Two 3 mm ASA shells, a front and a rear one, butt together beside a robot's tower with a 0.4 mm gap. On the right side we need a piece behind that joint which keeps the edges level and closes the gap. It belongs to the rear shell; the front shell slides on and off it, straight forward. 400 a year.

Measure outward from the tower's axis and down from the covers' top. At the joint the shells' outer face runs through (160, 0), (184, 33), (202, 33), (250, 61) and (254, 121), with rounded corners. The first slope is part of a cone round the tower; the land after it falls forward by 10°.

A fixed ring under the shells reaches out to 154. Another cover's edge crosses the joint 126 down. The piece feels only hands and cleaning cloths.

This strip has to follow a surface that is part cone, part sloping plane and part leaning wall. Printing gives that shape without a tool, and ASA can be solvent-bonded to a shell of the same plastic.

It is 30 mm wide, so 14.8 mm lies behind each shell: one half to bond, the other to guide. It is 2.4 mm thick and lies 0.1 mm inside the shells' inner face, which leaves room for the solvent at the rear and lets the front shell slide.

On the steep side wall the free edge is bevelled at 15°, 1.2 mm deep at its tip. The arriving shell is pushed out to its place there and does not catch. The strip begins 156 mm from the axis, 2 clear of the ring, and ends 121 down, before the other cover's edge.

CAD program (CadQuery, mm):

```python
"""Right lap strip. x points right, y forward and z up from the floor; the tower's axis stands at x = 0, y = 18, and the covers' top lies at z = 631. The hood is the form that both shells share."""

from math import cos, radians, sin, tan
import cadquery as cq

WALL = 3
DRAFT, BLEND = 4, 5
SLOPE = 10  # of the hood's top, down toward the front
COVER_FOOT = 210
COVER_HALF = 275
SEAM_Z = 508
HOOD_TOP, HOOD_EDGE = 601, 10
BEVEL_R, BEVEL_RISE, BEVEL_ANGLE = 251, 28, 30
PLATEAU_Z, PLATEAU_R, PLATEAU_ANGLE = 631, 160, 54
LAP_W, LAP_T, LAP_BOND, LAP_CLEAR, LAP_LEAD_IN, LAP_LEAD_ANGLE = 30, 2.4, 0.1, 2, 1.2, 15
TOWER_Y = 18
GASKET_R = 154


def tand(angle):
    return tan(radians(angle))


LAP_TOP = PLATEAU_Z - WALL - 1


def hood_form(inset=0):
    """The hood's straight middle, with the plateau round the tower. inset shrinks it on all faces but its foot."""
    # Drafted sides
    r, high = COVER_HALF - inset / cos(radians(DRAFT)), 500
    top_r = r - high * tand(DRAFT)
    sides = (
        cq.Workplane("XZ")
        .polyline([(-r, COVER_FOOT), (r, COVER_FOOT), (top_r, COVER_FOOT + high), (-top_r, COVER_FOOT + high)])
        .close()
        .extrude(300, both=True)
    )

    # Sloped top with a bevel along each side
    run_out = 80
    r = BEVEL_R + run_out / tand(BEVEL_ANGLE) - inset / sin(radians(BEVEL_ANGLE))
    flat = r - (BEVEL_RISE + run_out - inset) / tand(BEVEL_ANGLE)
    section = cq.Plane(
        origin=(0, 0, HOOD_TOP),
        xDir=(1, 0, 0),
        normal=(0, -cos(radians(SLOPE)), sin(radians(SLOPE))),
    )
    bevel = (
        cq.Workplane(section)
        .polyline([
            (-r, -600), (r, -600), (r, -BEVEL_RISE - run_out), (flat, -inset),
            (-flat, -inset), (-r, -BEVEL_RISE - run_out),
        ])
        .close()
        .extrude(500, both=True)
    )
    hood = (
        sides.intersect(bevel)
        .edges()
        .filter(lambda e: abs(e.Center().y) < 100 and e.Center().z > SEAM_Z)
        .fillet(HOOD_EDGE - inset)
    )

    # Plateau
    r, high = PLATEAU_R - inset * tand(PLATEAU_ANGLE / 2), 90
    cone = cq.Solid.makeCone(
        r + high / tand(PLATEAU_ANGLE), r, high, cq.Vector(0, TOWER_Y, PLATEAU_Z - inset - high), cq.Vector(0, 0, 1)
    )
    plateau = cq.Workplane(obj=cone).faces(">Z").edges().fillet(HOOD_EDGE - inset)

    # Blend round the plateau's foot
    return (
        hood.union(plateau)
        .edges()
        .filter(lambda e: e.geomType() != "LINE" and abs(e.Center().y) < 200 and e.Center().z < HOOD_TOP)
        .fillet(BLEND + inset)
    )


strip = (
    cq.Workplane("XY", origin=(GASKET_R + LAP_CLEAR, TOWER_Y, SEAM_Z + LAP_CLEAR))
    .box(COVER_HALF, LAP_W, LAP_TOP - SEAM_Z - LAP_CLEAR, centered=(False, True, False))
    .intersect(hood_form(WALL + LAP_BOND))
    .cut(hood_form(WALL + LAP_BOND + LAP_T))
)

# Lead-in along the front edge
tip = cq.Location((COVER_HALF, TOWER_Y + LAP_W / 2, COVER_FOOT), (0, 1, 0), -DRAFT) * cq.Location(
    (-WALL - LAP_BOND - LAP_LEAD_IN, 0, 0), (0, 0, 1), LAP_LEAD_ANGLE
)
lead_in = cq.Workplane(cq.Plane(tip)).box(50, 200, 1000, centered=(False, True, True))

result = strip.cut(lead_in)
```
